At the top of a sliding rod, something has to keep a magnet head from falling out of its guide. With the rod hanging, take the flat top of the brass guide bush as datum. That face is usable from 12 to 20 mm diameter. The rod's end is 11.95 mm in diameter, stands 3 mm above the datum, and has an M6 thread 14 mm deep. The piece rests on the bush and carries up to 530 N. It lifts off by 20 mm and lands again at every pick. The fitter must be able to hold it while tightening, as the rod is free to turn. It sits in the open, in oil mist. 400 a year.

The load goes from the bush face into the rod through one M6 screw: 530 / 20.1 = 26 MPa, which is low. The piece itself is a collar turned from stainless 303, which machines freely and needs no plating in the open.

A 20 mm diameter matches the bush's flat and gives 171 mm² of contact after the chamfers, or 3.1 MPa on the brass. A 12 mm register, 3 mm deep, fits over the rod's end, so the collar stays centred and clamps on the end face.

The screw head sits in an 11 mm counterbore, 5.5 mm deep, and 4.5 mm of metal remains between it and the register. A 3 mm hole in the side takes a hook spanner, so the fitter can hold the collar against the screw's torque. The upper edge is rounded to 1.5 mm.

CAD program (build123d, mm):

```python
"""Stop head."""

import math
from build123d import *

M6_CLEAR = 6.6
M6_CBORE = 11
BREAK = 0.3
PIN_HOLE_D = 3
STEM_D = 12
REGISTER_H = 3
HEAD_D, HEAD_H, HEAD_R, HEAD_CBORE_H = 20, 13, 1.5, 5.5
HEAD_HOLE_Z, HEAD_HOLE_L = 8.5, 2.5  # hole in its side, for a hook spanner
ON_Z = (Align.CENTER, Align.CENTER, Align.MIN)
UNDER_Z = (Align.CENTER, Align.CENTER, Align.MAX)
POINT = math.tan(math.radians(31))  # height of a 118 degree drill's point, by its radius


def sink(d, depth):
    """A flat-bottomed hole at each current location."""
    Cylinder(d / 2, depth, align=UNDER_Z, mode=Mode.SUBTRACT)


def drill(d, depth):
    """A drilled hole with its point at each current location."""
    sink(d, depth)
    with Locations(Pos(0, 0, -depth) * Rot(180, 0, 0)):
        Cone(d / 2, 0, d / 2 * POINT, align=ON_Z, mode=Mode.SUBTRACT)


def rim(part, d, z):
    """The circular edge of that diameter at that height."""
    return [e for e in part.edges().filter_by(GeomType.CIRCLE) if abs(e.radius - d / 2) < 1e-4 and abs(e.arc_center.Z - z) < 1e-4]


with BuildPart() as head:
    Cylinder(HEAD_D / 2, HEAD_H, align=ON_Z)
    Cylinder(STEM_D / 2, REGISTER_H, align=ON_Z, mode=Mode.SUBTRACT)
    with Locations((0, 0, HEAD_H)):
        CounterBoreHole(M6_CLEAR / 2, M6_CBORE / 2, HEAD_CBORE_H)
    fillet(rim(head, HEAD_D, HEAD_H), HEAD_R)
    chamfer(rim(head, HEAD_D, 0) + rim(head, STEM_D, 0), BREAK)
    with Locations(Plane((0, HEAD_D / 2, HEAD_HOLE_Z), z_dir=(0, 1, 0))):
        drill(PIN_HOLE_D, HEAD_HOLE_L)

result = head.part
```
